Two batteries in a mower's rear box need holding down on 35 degree banks, and even if the machine rolls over. Measure from the middle of the pair and from the box floor's top face. Together they are 302 mm long and 98 mm deep, weigh 7.8 kg, and their tops are at 97 mm. Their bolt terminals, 12 mm across, stand 38 mm behind the middle line. A foam lining 25 mm wide and 6 mm thick goes between part and batteries and should be squeezed to 4 mm at the top and both ends. M5 screws come up through the floor 167 mm to each side. Upside down, the load is 77 N. The box is dry; 300 are needed a year.

The foam fixes the inside of the hoop: 302 + 2 × 4 = 310 mm long, and 97 + 4 = 101 mm high. I fold it from a 30 mm wide strip of 2 mm DC01, laser cut, with four bends: two feet and two legs.

At 30 mm wide it covers the lining and still passes 17 mm clear of the terminals, which matters for steel near live bolts; powder coating adds some insulation.

The screws arrive from below, where no one can hold a nut inside the box, so each foot has a 6.4 mm hole for a pressed-in M5 nut. The feet reach 20 mm out from the hoop's inner face, which keeps the nut clear of the bend.

Upside down, 77 N spread over 310 mm bends the top by 3 N m, or 149 MPa. That takes the legs as mere props, and DC01 may yield from 140 MPa. The batteries' stiff tops don't lower it, since each battery's weight still acts through its own middle. The legs do, being one piece with the top and screwed down. Worked as a frame hinged at its screws, each foot is held outward with 21 N, 102 mm below the corner: 2.1 N m, less 0.4 for the 11 mm from leg to screw. So the corners carry 1.7 N m and the middle 1.3, which is about 85 MPa at most. A roll-over test should confirm this.

CAD program (FreeCAD, mm):

```python
"""Battery strap."""

import FreeCAD as App
import Part
from FreeCAD import Vector

SIDES = (1, -1)  # left, right; the nose faces -y
SHEET = 2  # rear box
CLINCH = {5: (6.4, 8.7, 2), 6: (8.7, 11, 4)}  # clinch nuts: shank, body, height
BATTERY = (151, 98, 95)
BATTERY_X = (36.5, 187.5)
FOAM_GAP = 4
STRAP_W = 30
STRAP_FOOT = 20
STRAP_HALF = (BATTERY_X[1] - BATTERY_X[0] + BATTERY[0]) / 2 + FOAM_GAP
STRAP_H = SHEET + BATTERY[2] + FOAM_GAP
STRAP_BOLT = STRAP_HALF + 12


def folded(corners, t):
    """The section of a folded sheet about its middle line; the inside radius is one thickness."""
    r = 1.5 * t
    points = [Vector(x, 0, z) for x, z in corners]
    legs = [(q - p).normalize() for p, q in zip(points, points[1:])]
    normals = [leg.cross(Vector(0, 1, 0)) for leg in legs]
    faces = []
    # Square bends, drawn once for each face of the sheet
    for h in (t / 2, -t / 2):
        edges = []
        start = points[0] + normals[0] * h
        for i, p in enumerate(points[1:-1]):
            u, v = legs[i], legs[i + 1]
            centre = p + (v - u) * r
            a = p - u * r + normals[i] * h
            b = p + v * r + normals[i + 1] * h
            middle = centre + (u - v).normalize() * (a - centre).Length
            edges.append(Part.LineSegment(start, a).toShape())
            edges.append(Part.Arc(a, middle, b).toShape())
            start = b
        edges.append(Part.LineSegment(start, points[-1] + normals[-1] * h).toShape())
        faces.append(edges)
    first, last = [
        Part.LineSegment(p - n * (t / 2), p + n * (t / 2)).toShape()
        for p, n in ((points[0], normals[0]), (points[-1], normals[-1]))
    ]
    return Part.Face(Part.Wire(faces[0] + [last] + faces[1][::-1] + [first]))


def drill(shape, places, d, depth):
    """Holes that go down from the given places."""
    return shape.cut([Part.makeCylinder(d / 2, depth, place, Vector(0, 0, -1)) for place in places])


half, foot = SHEET / 2, STRAP_HALF + STRAP_FOOT
side = [(foot, half), (STRAP_HALF + half, half), (STRAP_HALF + half, STRAP_H + half)]
section = folded(side + [(-x, z) for x, z in side[::-1]], SHEET)
strap = section.translated(Vector(0, -STRAP_W / 2, 0)).extrude(Vector(0, STRAP_W, 0))
strap = drill(strap, [Vector(s * STRAP_BOLT, 0, SHEET) for s in SIDES], CLINCH[5][0], SHEET)

result = strap
Part.show(result)
```
